A lift runs inside a column 85 mm wide. This part closes the column's front. Datum: the lift screw's axis and the column's foot; "ahead" is toward the user.
- The head plate lies at a height of 386, with two M4 screws from above at x = ±19, 27.5 ahead. The foot plate lies at 0.
- The column's side walls end 12.5 ahead. Moving brackets, 3 thick, pass out on both sides from 14 to 17 ahead, and their screw heads reach 19.2 ahead. Outside, they turn ahead with an inner radius of 3 and run along the sides, their inner faces at x = ±44.
- A turning rack's rim passes 40 ahead.
- A sensor looks out at x = 0, heights 109, 118 and 127, through lenses of 4.8. Its base lies 27 ahead, with M3 screws at x = ±9, height 118.
- A plate inside has its front 27 ahead, with M3 threads at x = ±9, height 46.
- The column carries the lift's load. Splashes; 600 a year.

The same section runs the whole height, so an extrusion gives wall, bosses for the screw ports and sensor seats in one piece, and a saw, a drill and taps finish it. Paint protects it from splashes.

The front lies 35 mm ahead, 5 mm clear of the rack. The sides end 18.5 ahead, which leaves a 6 mm slot to the column and 1.5 mm on each side of the brackets, but 1.1 mm in their bends. Walls are 2.5 mm.

Two ribs at x = ±9 reach back to 27 ahead. They take the sensor's screws higher up, and lower down two screws pass through them into the inner plate. Two ports at x = ±19 take the M4 screws from the head plate. They are extruded solid, because a closed 3.3 mm bore through the whole height is too thin for a core in the die. They are then drilled from the top, 3.3 mm wide and 18.1 mm deep, and tapped M4 to 16 mm. The sensor looks out through three 5 mm holes.

The part is 385.5 mm long and hangs from the head plate. The 0.5 mm gap at the foot keeps it from propping up the head plate. The inner plate is fixed to the column, so between that plate and the head plate this part still takes a share of the load. The lift's thrust is 75 N at most, and even the whole of it would put less than 0.2 MPa on the section of about 470 mm².

CAD program (CadQuery, mm):

```python
"""Tower face."""

import cadquery as cq

PITCH = {3: 0.5, 4: 0.7, 5: 0.8, 6: 1, 8: 1.25}
CORE = {3: 2.5, 4: 3.3, 5: 4.2, 6: 5, 8: 6.8}
CLEAR = {3: 3.4, 4: 4.5, 5: 5.5, 6: 6.6, 8: 9}


def pairs(x, *ys):
    return [(side * x, y) for y in ys for side in (-1, 1)]


PAD_Z = 88  # underside of the foot plate, above the bench; DETECTOR_Z and SEAT_Z count from the bench too
TOWER_HALF = 42.5
FACE_Y = -35
SLOT_Y = (-18.5, -12.5)
FACE_CORNER = 7
FACE_WALL = 2.5
FOOT_T = 12
COLUMN_Z, COLUMN_L = PAD_Z + FOOT_T, 386
FACE_PORTS = pairs(19, -27.5)
PORT_DEPTH = 16
FACE_GAP = 0.5  # the face hangs from the head plate, clear of the foot plate
DETECTOR_Z, DETECTOR_PITCH, DETECTOR_HOLE = 218, 9, 5
DETECTOR_RIB = (9, 6, -27)  # x, width, back
SEAT_Z = 141
SEAT_T = 10


def outline(points):
    """A flat section through the points; a third number rounds that corner."""
    corners = [p[:2] for p in points]
    section = cq.Sketch().polygon(corners + corners[:1])
    for x, y, radius in (p for p in points if len(p) > 2):
        section = section.reset().vertices(cq.selectors.NearestToPointSelector((x, y, 0))).fillet(radius)
    return section.reset()


def both_sides(points):
    """A section from its right half."""
    return points + [(-p[0], *p[1:]) for p in reversed(points)]


def tapped(part, plane, points, size, depth):
    """A blind thread; the drill goes three pitches deeper."""
    return (
        part.copyWorkplane(cq.Workplane(plane))
        .pushPoints(points)
        .cboreHole(CORE[size], size, depth, depth + 3 * PITCH[size])
    )


def face_section():
    inside, (x, y), (rib, width, back) = FACE_Y + FACE_WALL, FACE_PORTS[1], DETECTOR_RIB
    half = [
        (TOWER_HALF, FACE_Y, FACE_CORNER),
        (TOWER_HALF, SLOT_Y[0], 0.5),
        (TOWER_HALF - FACE_WALL, SLOT_Y[0], 0.5),
        (TOWER_HALF - FACE_WALL, inside, FACE_CORNER - FACE_WALL),
        (x + 4, inside, 1),
        (x + 4, y + 4, 3.5),
        (x - 4, y + 4, 3.5),
        (x - 4, inside, 1),
        (rib + width / 2, inside, 1),
        (rib + width / 2, back, 0.5),
        (rib - width / 2, back, 0.5),
        (rib - width / 2, inside, 1),
    ]
    return outline(both_sides(half))


level = DETECTOR_Z - COLUMN_Z
eyes = [(0, level + k * DETECTOR_PITCH) for k in (-1, 0, 1)]
screws = pairs(DETECTOR_RIB[0], level)
seat = pairs(DETECTOR_RIB[0], SEAT_Z + SEAT_T / 2 - COLUMN_Z)

top = cq.Plane((0, 0, COLUMN_L), (1, 0, 0), (0, 0, 1))
front = cq.Plane((0, FACE_Y, 0), (1, 0, 0), (0, -1, 0))
rib_back = cq.Plane((0, DETECTOR_RIB[2], 0), (-1, 0, 0), (0, 1, 0))

face = cq.Workplane("XY", origin=(0, 0, FACE_GAP)).placeSketch(face_section()).extrude(COLUMN_L - FACE_GAP)
face = tapped(face, top, FACE_PORTS, 4, PORT_DEPTH)  # the ports are extruded solid: their bore is too thin for a core in the die
face = face.copyWorkplane(cq.Workplane(front)).pushPoints(seat).hole(CLEAR[3], DETECTOR_RIB[2] - FACE_Y)
face = face.copyWorkplane(cq.Workplane(front)).pushPoints(eyes).hole(DETECTOR_HOLE, FACE_WALL)
face = tapped(face, rib_back, screws, 3, 5)

result = face
```
